Two ball bearings carry the crank spindle of an exercise cycle, and something must hold their inner rings apart while a nut clamps the set.

- Inner rings: 25 mm bore, 32 mm outside, with 32 mm between their facing ends.
- The spindle is 25.01 mm at its largest seat, and the part must slide over that.
- The part turns with the spindle. Fixed retaining rings around it reach in to a 36.7 mm circle.
- Seals start just outside the inner rings and must not be touched.
- Clamp force: allow 10 kN.
- Closed, dry space; up to 120 turns a minute.
- Yearly need: 4,000.

This is a plain ring, and its length does the work: 32 mm, with both ends faced square so that the nut cannot tilt the bearings.

I choose 30 x 2 mm steel tube. The 26 mm bore slides over the spindle's 25.01 mm seat with about 0.5 mm all round. The 30 mm outside stays 1 mm inside the edge of the inner rings, so it cannot rub a seal, and it clears the fixed retaining rings by more than 3 mm.

The section is π x 28 x 2 = 176 mm². A 10 kN clamp therefore gives 57 MPa, and S235 is enough. The ring is cut to length, tumbled to take off burrs that would hold the bearing rings apart, and zinc plated.

CAD program (CadQuery, mm):

```python
"""Crank spacer."""

import cadquery as cq

CRANK_BEARING = (25, 32, 47, 12)
SHELL_LEFT = -31
SHELL_RIGHT = 25
BEARING_GAP = (SHELL_LEFT + CRANK_BEARING[3], SHELL_RIGHT - CRANK_BEARING[3])
CRANK_SPACER = (30, 2)


def ring(d, hole, z0, z1):
    return (
        cq.Workplane("XY", origin=(0, 0, z0))
        .circle(d / 2)
        .circle(hole / 2)
        .extrude(z1 - z0)
    )


d, wall = CRANK_SPACER

result = ring(d, d - 2 * wall, *BEARING_GAP)
```
